Two small wheels drive a 210 g toy robot over smooth indoor floors, and each needs a grippy tread about 24 mm across; that makes 120,000 a year. The hard hub is 19 mm in diameter and 3.3 mm wide, measured from its inner face, where a flange 20.6 mm across and 0.9 mm thick takes up the first part of that width, and a fixed housing slopes so close past the outer edge that a square corner would rub. When a child leans on the toy a wheel may carry 50 N, and when the wheel is held the motor pulls at the rim with about 9 N.

Grip on smooth floors and a tight hold on the hub both point to natural rubber, pressed in a mould.

The bore is 18 mm for a 19 mm hub. That stretch of about 6% makes the tyre clamp itself. Rubber of about 2.5 MPa, stretched by 4% on average over a section of 9 mm², presses on the hub with 2π × 2.5 × 0.04 × 9 = 5.7 N in all; at a friction of 0.8 that holds about 3.6 N at the rim. The toy's own weight lets a wheel pull with only about 1 N, so for driving the tyre needs no glue. The clamp alone doesn't hold the 9 N of a held wheel: there the tyre relies on whatever holds the tread to press it onto the hub too, and whether it slips is to be tested. A rebate 19.8 mm across and 0.9 mm deep takes the hub's flange. The rubber covers the flange, which keeps the tyre from creeping inward.

The tyre is 24 mm across before it is stretched and fills the hub's 3.3 mm width. Its wall is 3 mm, and 2.1 mm over the flange; how far it sinks under 50 N is to be tested. The outer shoulder is bevelled by 1 mm to pass the housing. Twenty-four round grooves, 0.5 mm deep, run straight across the tread, so they strip from the mould along the axis.

The model, in build123d:

```python
"""Tyre. It covers the hub's flange; its outer shoulder is bevelled to clear the fixed housing."""

import math
from build123d import *

PLAY = 0.2
WHEEL_D = 24
WHEEL_X = (40.9, 44.2)
HUB_D = 19
HUB_FLANGE = (20.6, 0.9)
TYRE_STRETCH = 1
TYRE_SHOULDER = 1
TREADS = 24


def tan(angle):
    return math.tan(math.radians(angle))


def post(u, v, diameter, base, top, on=Plane.XY, taper=0.0, lead=0.0):
    """A round boss, pin or hole from base to top, narrowing by taper, with a chamfer of lead at its top."""
    length, r = abs(top - base), diameter / 2
    tip = r - length * tan(taper)
    with BuildPart() as round_one:
        with BuildSketch(Plane.XZ):
            Polygon((0, 0), (r, 0), *([(tip, length - lead), (tip - lead, length)] if lead else [(tip, length)]), (0, length), align=None)
        revolve()
    return round_one.part.moved(on.location * Pos(u, v, base) * Rot(180 * (top < base), 0, 0))


def tyre_rebate():
    return post(0, 0, HUB_FLANGE[0] - TYRE_STRETCH + PLAY, 0, HUB_FLANGE[1])


width = WHEEL_X[1] - WHEEL_X[0]
with BuildPart() as tyre:
    add(post(0, 0, WHEEL_D, 0, width, lead=TYRE_SHOULDER))
    with BuildSketch():
        Circle((HUB_D - TYRE_STRETCH) / 2)
        with PolarLocations(WHEEL_D / 2 + 0.1, TREADS, 180 / TREADS):
            Circle(0.6)
    extrude(amount=width, mode=Mode.SUBTRACT)
    add(tyre_rebate(), mode=Mode.SUBTRACT)

result = tyre.part
```
